- Front body of a lockable 1U server bezel; everything else mounts on it.
- Datum, mm: x from the middle, y back from the flat front, z up from the underside.
- Room: 43.65 high, 455 long; rack ears at y 29.
- Grille: fills the upper middle from z 19.8, its lower edge climbing 18° from x ±156 to ±196. It is flush and leans back 35° above z 17. M3 screws from behind: x ±62 and ±132, z 13.5, seats y 13; x ±203.5, z 33, seats y 20.7.
- End blocks: M2 countersunk screws through top and bottom, 8.5 from each end, y 25.
- Lock: M12, 10.5 across flats, 15 head seated at y 11.5; x -201, z 17.4. Its surround slants 13°.
- Button: 5 wide slot, x -216.25, z 9.2 to 27.8. Its slider runs behind y 17.8.
- Badge: 28 disc, z 19.5; 3 mm pegs at x ±7, z 9.5.
- 100 N pull at mid-length, held at the ends.
- Indoors, metallic grey; 100,000 a year.

The pull puts 11 N·m on the middle of a long, shallow part, so I want a stiff metal and a deep section. Hot-chamber zinc gives thin walls, bosses and seats in one shot, and is painted grey.

The shape is a channel open at the back: a 1.6 mm face with 1.8 mm top and bottom walls. A rib through the four lower bosses reaches 13 mm behind the front. Without it the bending stress at the badge's seat would rise from about 83 to 111 MPa. Everything inside is drafted along the one pull.

The six bosses are 6 mm across, with holes cored for thread-forming screws. The M2 holes lie across the pull, so they are drilled and countersunk afterwards; the countersinks stop about 0.6 mm short of the wall's inside.

Two zinc lands carry the lock's head, so its nut clamps metal. Narrow ribs at y 17.8 give the slider little to rub on. At the right end the back corner is relieved 1.5 by 6 mm, so the bezel can swing 14° off a flat ear.

CAD program (CadQuery, mm):

```python
"""Fascia. A channel of even wall, open at the back, with seats for the lock surround and the badge."""

from math import cos, radians, tan
import cadquery as cq

LENGTH, HEIGHT, DEPTH, WALL, RIM = 450, 41, 29, 1.6, 1.8  # RIM: the top and bottom walls
KNEE_X, KNEE_R, SWEEP = 156, 70, 13  # where the ends begin to sweep back, and their angle
CREASE_Z, CREASE_R, LEAN = 17, 3.5, 35  # above the crease the face leans back
EDGE_R, CORNER_R, ROOT_R = 2, 0.8, 0.4
SEAM_X, SEAM_Z, SEAM_R = 196, 19.8, 5
MIDDLE_DEPTH = 15  # of the bottom wall
RELIEF_X, RELIEF_Y = 6, 1.5  # the right end's back corner clears the rack ear as the bezel swings out
GATE_W, GATE_T = 60, 0.6  # land on the bottom wall's rim where the gate is trimmed
DRAFT, SEAM_DRAFT, CORE_DRAFT, RIB_DRAFT = 1, 0.5, 1.5, 2.5
PLAY = 0.15
COATED_PLAY = 0.2
SEAT = 0.4  # depth of the seats for surround and badge
SCREW_IN, JIG_HOLE_IN, SCREW_Y = 8.5, 20.5, 25
SCREW_HEAD_D = 4.5
CLEARANCE_D = 2.4
JIG_HOLE_D = 3
HEAD_SUNK = 0.05
BOSS_XS, BOSS_Z, BOSS_Y, BOSS_D = (-132, -62, 62, 132), 13.5, 13, 6
TIE_IN, TIE_Z = 21.5, 33  # a boss at each end, whose screw holds grille and end block from behind
PILOT_D, PILOT_DRAFT, PILOT_FLOOR = 2.85, 0.8, 2.6  # cored hole in zinc for a DIN 7500 M3 thread-forming screw
RUNNERS = ((3.4, 3.6, 36.3), (13.6, 3.6, 9.3), (13.6, 25.5, 36.3))  # from each end, bottom, top: ribs under slider and end blocks
RUNNER_W, RUNNER_Y = 1.4, 17.8
SPINE_X, SPINE_W = 192, 1.2  # rib through the bosses, which makes a channel of the whole span
BADGE_D = 28
BADGE_Z = 19.5
PEG_X = 7
PEG_DROP = 10
PEG_D = 3
LOCK_X, LOCK_Z, LOCK_Y = 24, 17.4, 11.5  # LOCK_Y: under the head
HEAD_D = 15
BODY_D = 12
BODY_FLATS = 10.5
SURROUND_X = 2.6
SURROUND_TOP = 33.8
SURROUND_R = 12.2
SURROUND_CORNER = 2.8
WELL_D, WELL_T = 17, 1.2
LAND_W = 8.6  # two lands of the fascia carry the lock's head
BUTTON_X, SLOT_W, SLOT_Z, BUTTON_L, STROKE = 8.75, 5, 9.2, 13, 5
COLLAR_T = 1.2
STRIP_Y = 20.7
HALF = LENGTH / 2
SLOPE, RAKE = tan(radians(LEAN)), tan(radians(SWEEP))
CLIMB = RAKE / SLOPE  # of the crease, seen from the front
END_Y = (HALF - KNEE_X) * RAKE
WALL_Y = WALL / cos(radians(SWEEP))
WELL_BACK = LOCK_Y + WELL_T
NUT_Y = WELL_BACK + WALL
SLOT_L = BUTTON_L + STROKE + 4 * PLAY
TIE_X = HALF - TIE_IN
BOSSES = [(-TIE_X, TIE_Z, STRIP_Y), *[(x, BOSS_Z, BOSS_Y) for x in BOSS_XS], (TIE_X, TIE_Z, STRIP_Y)]  # x, z, top
WELL_OUT = WELL_D + 2 * WELL_T
LEFT = (-HALF, 0, 0)


def outline(*corners):
    """A polygon through (u, v) corners; a third number rounds that corner."""
    points = [cq.Vector(*corner[:2]) for corner in corners]
    face = cq.Face.makeFromWires(cq.Wire.makePolygon(points, close=True))
    for point, (_, _, *radius) in zip(points, corners):
        if radius:
            vertex = min(face.Vertices(), key=lambda v: (v.Center() - point).Length)
            face = face.fillet2D(radius[0], [vertex])
    return face


def patch(x0, x1, z0, z1, *radius):
    return outline((x0, z0, *radius), (x1, z0, *radius), (x1, z1, *radius), (x0, z1, *radius))


def disc(x, z, d, flats=None):
    face = cq.Face.makeFromWires(cq.Wire.makeCircle(d / 2, cq.Vector(x, z, 0), cq.Vector(0, 0, 1)))
    if flats:
        face = face.intersect(patch(x - flats / 2, x + flats / 2, z - d, z + d)).Faces()[0]
    return face


def pull(view, y0, y1, draft=0):
    """Extrudes a front view from depth y0 to y1, narrowing by the draft."""
    start, end = [cq.Location((0, y, 0), (1, 0, 0), 90) for y in (y0, y1)]
    if not draft:
        return cq.Workplane(obj=cq.Solid.extrudeLinear(view.moved(start), cq.Vector(0, y1 - y0, 0)))
    wire = view.outerWire()
    narrowed = wire.offset2D((y1 - y0) * tan(radians(draft)), "intersection")[0]
    return cq.Workplane(obj=cq.Solid.makeLoft([wire.moved(start), narrowed.moved(end)], True))


def across(points, x0, x1):
    """Extrudes a side view (y, z) from x0 to x1."""
    return cq.Workplane("YZ", origin=(x0, 0, 0)).polyline(points).close().extrude(x1 - x0)


def wall_z(y, inset):
    """Height of the drafted bottom wall's outside (inset 0) or inside at depth y."""
    return inset + (SCREW_Y - y) * tan(radians(CORE_DRAFT)) if inset else (DEPTH - y) * tan(radians(DRAFT))


def between_walls(inset):
    y0, y1 = -5, DEPTH + 5
    return [(y0, wall_z(y0, inset)), (y1, wall_z(y1, inset)), (y1, HEIGHT - wall_z(y1, inset)), (y0, HEIGHT - wall_z(y0, inset))]


def slope_y(z, inset=0):
    return (z - CREASE_Z) * SLOPE + inset / cos(radians(LEAN))


def opening(half, sill, radius):
    """Front view of a trough that follows the crease, open at the top."""
    side = [(KNEE_X, sill, KNEE_R / 2), (half, sill + (half - KNEE_X) * CLIMB, radius), (half, HEIGHT + 5)]
    return outline(*side, *[(-x, *rest) for x, *rest in reversed(side)])


def skin(inset):
    """The fascia's outside (inset 0) or inside as a solid, drawn on past its ends and back."""
    reach, back, high = HALF + 10, DEPTH + 10, HEIGHT + 6
    side = [(KNEE_X - inset * tan(radians(SWEEP / 2)), inset),
            (reach, (reach - KNEE_X) * RAKE + inset / cos(radians(SWEEP))), (reach, back)]
    body = (
        cq.Workplane("XY", origin=(0, 0, -5))
        .polyline(side + [(-x, y) for x, y in reversed(side)])
        .close()
        .extrude(high + 5)
        .edges("|Z and <Y")
        .fillet(KNEE_R - inset)
    )
    lean = [(slope_y(0, inset), 0), (slope_y(high + 1, inset), high + 1), (slope_y(0, inset), high + 1)]
    body = (
        body.cut(across(lean, -reach, reach))
        .faces()
        .filter(lambda f: 0.1 < f.normalAt().z < 0.9)
        .edges()
        .filter(lambda e: abs(e.Center().x) < HALF and e.Center().z < HEIGHT)
        .fillet(CREASE_R - inset)
    )
    return (
        body.intersect(across(between_walls(RIM if inset else 0), -reach, reach))
        .faces()
        .filter(lambda f: abs(f.normalAt().z) > 0.99)
        .edges()
        .filter(lambda e: abs(e.Center().x) < reach - 0.1 and e.Center().y < DEPTH)
        .fillet(CORNER_R if inset else EDGE_R)
    )


def back_edge():
    """Plan of the fascia's ends and back."""
    back = [(KNEE_X, MIDDLE_DEPTH), (SEAM_X, DEPTH)]
    front = HALF - (DEPTH + 20) * tan(radians(DRAFT))
    return [*back, (HALF - RELIEF_X, DEPTH), (HALF, DEPTH - RELIEF_Y), (front, -20), (-front, -20), (-HALF, DEPTH), *[(-x, y) for x, y in reversed(back)]]


def surround_view(grow=0):
    x, top, r = SURROUND_X - grow, SURROUND_TOP + grow, SURROUND_R + grow
    bottom, corner = LOCK_Z - r, SURROUND_CORNER + grow
    nx, nz = CLIMB / (1 + CLIMB**2) ** 0.5, 1 / (1 + CLIMB**2) ** 0.5
    touch = (LOCK_X + r * nx, LOCK_Z + r * nz)
    peak = touch[0] - (top - touch[1]) / CLIMB
    tip = touch[0] + (touch[1] - bottom) / CLIMB  # rounded to the circle about the lock
    return outline((x, bottom, corner), (tip, bottom, r), (peak, top, corner), (x, top, corner))


def slot_view(grow=0):
    return patch(BUTTON_X - SLOT_W / 2 - grow, BUTTON_X + SLOT_W / 2 + grow, SLOT_Z - grow, SLOT_Z + SLOT_L + grow, 0.8 + grow)


def lock_hole():
    return disc(LOCK_X, LOCK_Z, BODY_D + 0.2, BODY_FLATS + 0.2)  # catalogue hole for a miniature cam lock


def land_view():
    return disc(LOCK_X, LOCK_Z, HEAD_D, LAND_W).rotate(cq.Vector(LOCK_X, LOCK_Z, 0), cq.Vector(LOCK_X, LOCK_Z, 1), 90)


def tie_boss(x):
    """A drafted round boss, turned from a profile above its axis."""
    top_r = BOSS_D / 2
    root_r = top_r + STRIP_Y * tan(radians(CORE_DRAFT))
    return (
        cq.Workplane("YZ", origin=(x, 0, TIE_Z))
        .polyline([(0, 0), (STRIP_Y, 0), (STRIP_Y, top_r), (0, root_r)])
        .close()
        .revolve(360, (0, 0, 0), (1, 0, 0))
    )


def leave_standing(room, post):
    """Cuts a post out of the hollow and rounds its root, where the surfaces of the two meet."""
    surfaces = [post.shells().val(), room.shells().val()]

    def at_root(edge):
        middle = cq.Vertex.makeVertex(*edge.positionAt(0.5).toTuple())
        return all(middle.distance(surface) < 0.01 for surface in surfaces)

    return room.cut(post).edges().filter(at_root).fillet(ROOT_R)


def fascia_room():
    """The hollow behind the fascia, with its bosses, ribs and lock pad left standing."""
    spine = (
        cq.Sketch()
        .push([(0, BOSS_Z)])
        .rect(2 * SPINE_X, SPINE_W)
        .reset()
        .vertices()
        .fillet(ROOT_R)
        .reset()
        .push([(x, BOSS_Z) for x in BOSS_XS])
        .circle(BOSS_D / 2)
        .reset()
        .clean()
        .vertices(cq.selectors.BoxSelector((-KNEE_X, 0, -1), (KNEE_X, HEIGHT, 1)))
        .fillet(2 * CORNER_R)
        .reset()
        .faces()
        .val()
    )
    lock_pad = disc(LOCK_X - HALF, LOCK_Z, WELL_OUT + 2 * WALL + 2 * COATED_PLAY)
    room = leave_standing(skin(WALL), pull(spine, BOSS_Y, 0, -CORE_DRAFT).union(pull(lock_pad, NUT_Y, 0, -CORE_DRAFT)))
    for side in (-1, 1):
        room = leave_standing(room, tie_boss(side * TIE_X))
    for x, z0, z1 in [(side * (HALF - x), z0, z1) for side in (-1, 1) for x, z0, z1 in RUNNERS]:
        runner = patch(x - RUNNER_W / 2, x + RUNNER_W / 2, z0, z1, ROOT_R)
        room = leave_standing(room, pull(runner, RUNNER_Y, 0, -RIB_DRAFT))
    for x, z, top in BOSSES:
        room = room.union(pull(disc(x, z, PILOT_D), top, max(slope_y(z), 0) + PILOT_FLOOR, PILOT_DRAFT))
    return room


def wall_holes(inward):
    """Places on the top and bottom walls, at both ends, each with z pointing out of its wall."""
    z = wall_z(SCREW_Y, 0) + HEAD_SUNK
    places = []
    for x in (inward - HALF, HALF - inward):
        places.append(cq.Location((x, SCREW_Y, HEIGHT - z)))
        places.append(cq.Location((x, SCREW_Y, z), (1, 0, 0), 180))
    return places


drilled = True

# the surround's seat follows the swept face of the left end
seat_back = END_Y + SEAT
seat_plan = [(0, -5), (2 * LOCK_X, -5), (2 * LOCK_X, seat_back - 2 * LOCK_X * RAKE), (0, seat_back)]
seat = (
    pull(surround_view(COATED_PLAY), DEPTH, 0)
    .intersect(cq.Workplane("XY").polyline(seat_plan).close().extrude(HEIGHT))
    .union(pull(disc(LOCK_X, LOCK_Z, WELL_OUT + 2 * COATED_PLAY), WELL_BACK, 0, -CORE_DRAFT))
    .union(pull(slot_view(COLLAR_T + COATED_PLAY), WALL_Y + END_Y, 0))
)

fascia = (
    skin(0)
    .intersect(cq.Workplane("XY", origin=(0, 0, -5)).polyline(back_edge()).close().extrude(HEIGHT + 10))
    .cut(fascia_room())
    .union(pull(patch(-GATE_W / 2, GATE_W / 2, 0, WALL / 2), MIDDLE_DEPTH, MIDDLE_DEPTH - GATE_T))
    .cut(pull(opening(SEAM_X, SEAM_Z, SEAM_R), DEPTH, 0, -SEAM_DRAFT))
    .cut(seat.translate(LEFT))
    .union(pull(land_view(), WELL_BACK, LOCK_Y, DRAFT).translate(LEFT))
    .cut(pull(lock_hole(), NUT_Y, 0, -SEAM_DRAFT).translate(LEFT))
    .cut(pull(disc(0, BADGE_Z, BADGE_D + 2 * COATED_PLAY), SEAT, -1))
)
for x in (-PEG_X, PEG_X):
    fascia = fascia.cut(pull(disc(x, BADGE_Z - PEG_DROP, PEG_D + 2 * PLAY), 2 * WALL, 0, -CORE_DRAFT))
if drilled:
    hole_r, head_r = CLEARANCE_D / 2, SCREW_HEAD_D / 2
    screw_hole = (
        cq.Workplane("XZ")
        .polyline([(0, -2 * WALL), (hole_r, -2 * WALL), (hole_r, hole_r - head_r), (head_r, 0), (head_r, 2 * WALL), (0, 2 * WALL)])
        .close()
        .revolve(360, (0, 0, 0), (0, 1, 0))
    )
    jig_hole = cq.Workplane("XY").circle(JIG_HOLE_D / 2).extrude(2 * WALL, both=True)
    for place in wall_holes(SCREW_IN):
        fascia = fascia.cut(cq.Workplane(obj=screw_hole.val().moved(place)))
    for place in wall_holes(JIG_HOLE_IN):
        fascia = fascia.cut(cq.Workplane(obj=jig_hole.val().moved(place)))

result = fascia
```
